Three ceramic discs, each 8 mm thick with a bore of 8.1 mm, are stacked on a bracket and form a blood valve; the middle one turns 40° to and fro. This part centres them and carries the spring that clamps them. The spring is 9 mm inside and 12 mm outside, and must be held at a length of 14 mm, where it presses with 61 N. A knurled M5 nut, 11.5 mm high, retains it, and a technician removes the nut by hand to clean the discs. An M4 screw through the 2 mm bracket holds the part from behind. Diluent may creep in. The yearly need is 1,000.

The clamping force must come back the same after each cleaning, whoever does up the nut. So the stem has a shoulder 38 mm from the bracket: three discs of 8 mm plus 14 mm of spring. The nut stops on it, and the spring stands at 61 N without any measuring.

It is a round part with everything on one axis, turned from bright bar in 316 stainless. 303 would cut more freely, but diluent is salt water, and the sulphur that makes 303 cut freely also lets it pit there, most of all in the narrow gap inside the discs, where rust could hold them fast. 316 cuts more slowly but stands salt much better. The body is 8 mm across, 0.1 mm under the discs' bores, so they slide off freely, and it also guides the spring from inside.

Above the shoulder a neck of 4 mm, 2 mm long, lets the M5 thread run out, so the nut can reach the shoulder. The thread ends flush with the nut at 49.5 mm. In the foot an M4 thread, 10 mm deep, takes the bracket's screw and leaves 2 mm of wall round it.

CAD program (build123d, mm):

```python
"""Valve stem, turned from 316 stainless bar; diluent would pit 303."""

from functools import cache
from build123d import *

RIGHT = (1, 0, 0)
BACK = (0, 1, 0)
UP = (0, 0, 1)
DOWN = (0, 0, -1)
CUT = Mode.SUBTRACT
M4 = 4
DISC_T = 8


def at(point=(0, 0, 0), z=UP, x=None):
    """A place: its origin, where its z axis points and where its x axis points."""
    return Location(Plane(origin=point, z_dir=z, x_dir=x or (BACK if abs(Vector(z).X) > 0.9 else RIGHT)))


def outline(plane, corners):
    """A sketch through corners (u, v), or (u, v, radius) where they are round."""
    with BuildSketch(plane) as sketch:
        area = sum(a[0] * b[1] - b[0] * a[1] for a, b in zip(corners, [*corners[1:], corners[0]]))
        Polygon(*[c[:2] for c in (corners if area > 0 else corners[::-1])], align=None)
        for u, v, radius in (c for c in corners if len(c) > 2 and c[2]):
            fillet(sketch.vertices().sort_by_distance((u, v, 0))[0], radius)
    return sketch.sketch


def turned(profile, mode=Mode.ADD):
    """Revolves (radius, z) corners about Z."""
    revolve(outline(Plane.XZ, profile), Axis.Z, mode=mode)


def holes(d, points, face, depth):
    """Holes from points on a face that looks that way."""
    with Locations(*[at(p, face) for p in points]):
        Cylinder(d / 2, depth, align=(Align.CENTER, Align.CENTER, Align.MAX), mode=CUT)


VALVE_STEM = 3 * DISC_T + 14


@cache
def make_valve_stem():
    with BuildPart() as stem:
        turned([(0, 0), (3.7, 0), (4, 0.3), (4, VALVE_STEM - 0.5), (3.5, VALVE_STEM), (2, VALVE_STEM), (2, VALVE_STEM + 2), (2.5, VALVE_STEM + 2.5), (2.5, VALVE_STEM + 11), (2, VALVE_STEM + 11.5), (0, VALVE_STEM + 11.5)])
        holes(M4, [(0, 0, 0)], DOWN, 10)
    return stem.part


result = make_valve_stem()
```
